This lid closes a small gearbox that turns a sweeping brush, and carries its motor.

Positions (x, y) are from the output shaft, in mm; depths are below the case's rim.
- The case's rim follows circles of radius 9.4 at (0, 0), 11.4 at (0, -10) and (-9.46, -2.61), and 12.4 at (-7.17, -14.39). Inside, it is 1.4 smaller. Screws, 2.2 across, come through at (-11, 11.5) and (10, -21.5), where the rim has ears 6.4 wide, into posts below.
- Steel pins, 1.5 across, stand 0.9 above the rim at (-9.46, -2.61) and (0, -10). Gears on them end at depths of 0.5 and 4.8.
- The output gear's top is at 8.6: a flat ring, 5.8 across, round a 3 mm hole. The floor pushes it up; it may rise 0.3.
- The motor stands on top at (-7.17, -14.39): boss 6.4 across, two M2 holes 17 apart on a line at -8 degrees. Its pinion lies 2.4 to 6 mm from its face and must cover depths 0.5 to 3.
- 200,000 a year.

Everything in the box hangs on where this lid puts the motor and the pin ends, so it is one ABS moulding with all of those features in it.

The plate is 2 mm thick, and the motor's pinion sets that: it then lies at depths of 0.4 to 4 mm and covers its gear. With a 4 mm plate it would end at 2 mm and miss part of the teeth.

Two bored posts steady the pins' upper ends and stop each gear 0.2 mm above its place. One is 0.3 mm tall, the other 4.6. The bores are blind, so grease stays in.

A third post, 2.8 mm thick where it ends, reaches 8.45 mm down beside the output shaft's centre. It takes the upward push and lets the shaft rise only 0.15 mm.

Two pegs, 1.6 mm deep, stand inside the case's wall, 0.1 mm from it. Together with the pins' ends, which have 0.1 mm of play in their bores, they put the lid in place before the screws go in, so the gear centres don't depend on the clearance of the screw holes.

The model, in FreeCAD:

```python
"""Right brush lid. The output shaft (the spindle) is at x = 90, y = 90, and the case's rim at z = 38.8; z points up."""

import FreeCAD as App
import Part
from FreeCAD import Vector
from math import cos, radians, sin, tan

CLEAR_S = 2.5
PINION = 12
MODULE = 0.5
MOTOR_PCD = 17
BRUSH = (90, 90)
BRUSH_GEAR, SPINDLE_GEAR, CASE_Z, CASE_T = 36, 28, (25, 38.8), 1.5
CASE_SCREWS = [(79, 101.5), (100, 68.5)]


def slope(angle):
    return tan(radians(angle))


def toward(point, length, angle):
    return (point[0] + length * cos(radians(angle)), point[1] + length * sin(radians(angle)))


def slot(a, b, width, z0, z1):
    """A round-ended bar between two centres."""
    a, b = Vector(a[0], a[1], z0), Vector(b[0], b[1], z0)
    along = (b - a).normalize() * (width / 2)
    across = Vector(-along.y, along.x, 0)
    wire = Part.Wire([
        Part.Arc(a + across, a - along, a - across).toShape(),
        Part.LineSegment(a - across, b - across).toShape(),
        Part.Arc(b - across, b + along, b + across).toShape(),
        Part.LineSegment(b + across, a + across).toShape(),
    ])
    return Part.Face(wire).extrude(Vector(0, 0, z1 - z0))


def post(at, d, z0, z1, draft):
    """A round boss, d across at z0, that narrows toward z1."""
    height = abs(z1 - z0)
    return Part.makeCone(d / 2, d / 2 - height * slope(draft), height, Vector(at[0], at[1], z0), Vector(0, 0, z1 - z0))


def hole(at, d, z0, z1):
    return Part.makeCylinder(d / 2, z1 - z0, Vector(at[0], at[1], z0))


def seat(at, d, z0, z1, lead=0.3, land=2.9):
    """A bore from its mouth at z0, with a lead-in chamfer; it has draft down to a plain land at its end."""
    taper = max(0, z1 - z0 - lead - land)
    r = d / 2 + taper * slope(0.8)
    mouth = Part.makeCone(r + lead, r, lead, Vector(at[0], at[1], z0))
    bore = [hole(at, d, z0 + lead + taper, z1)]
    if taper:
        bore.append(Part.makeCone(r, d / 2, taper, Vector(at[0], at[1], z0 + lead)))
    return mouth.multiFuse(bore)


BRUSH_TRAIN = (-90, 142, -79)  # directions from the spindle to the second gear, on to the first, on to the motor
BRUSH_STAGE = MODULE * (PINION + BRUSH_GEAR) / 2
BRUSH_PIN_2 = toward(BRUSH, MODULE * (PINION + SPINDLE_GEAR) / 2, BRUSH_TRAIN[0])
BRUSH_PIN_1 = toward(BRUSH_PIN_2, BRUSH_STAGE, BRUSH_TRAIN[1])
BRUSH_MOTOR = toward(BRUSH_PIN_1, BRUSH_STAGE, BRUSH_TRAIN[2])
BRUSH_GEAR_TOPS = (38.3, 34)
SPINDLE_Z = (8, 27, 30.2)
BRUSH_MOTOR_TURN = -8
LID_TOP = CASE_Z[1] + 2
BRUSH_PIN = (1.5, 16)
THRUST_PAD, SPINDLE_FLOAT = toward(BRUSH, 2.8, 42), 0.15  # place of the post that stops the spindle, and how far it lets the spindle rise


def case_rooms():
    return [(BRUSH, 15.8), (BRUSH_PIN_2, 19.8), (BRUSH_PIN_1, 19.8), (BRUSH_MOTOR, 21.8)]


def case_plan(grow, z0, z1):
    """The case's outline with its screw ears, from z0 to z1."""
    rooms = [hole(at, d + 2 * grow, z0, z1) for at, d in case_rooms()]
    ears = [slot(at, pin, 6.4, z0, z1) for at, pin in zip(CASE_SCREWS, (BRUSH_PIN_1, BRUSH_PIN_2))]
    return rooms[0].multiFuse(rooms[1:] + ears).removeSplitter()


high = CASE_Z[1]
lid = case_plan(CASE_T, high, LID_TOP)

posts = [
    post(BRUSH_PIN_1, 3.8, high, BRUSH_GEAR_TOPS[0] + 0.2, 1),
    post(BRUSH_PIN_2, 4, high, BRUSH_GEAR_TOPS[1] + 0.2, 1),
    post(THRUST_PAD, 2.8, SPINDLE_Z[2] + SPINDLE_FLOAT, high, -1),
]
pegs = [post(toward(at, d / 2 - 1, a), 2, high, high - 1.6, 3) for (at, d), a in zip(case_rooms()[:2], (45, 0))]  # pegs that locate it in the case
lid = lid.multiFuse(posts + pegs).removeSplitter()

holes = [seat(at, BRUSH_PIN[0] + 0.1, top + 0.2, high + 1.05, 0.45) for at, top in zip((BRUSH_PIN_1, BRUSH_PIN_2), BRUSH_GEAR_TOPS)]
holes.append(hole(BRUSH_MOTOR, 6.5, high - 1, LID_TOP))
holes += [hole(toward(BRUSH_MOTOR, way * MOTOR_PCD / 2, BRUSH_MOTOR_TURN), 2.2, high - 1, LID_TOP) for way in (-1, 1)]
holes += [hole(at, CLEAR_S, high, LID_TOP) for at in CASE_SCREWS]
for tool in holes:
    lid = lid.cut(tool)

result = lid.removeSplitter()
Part.show(result)
```
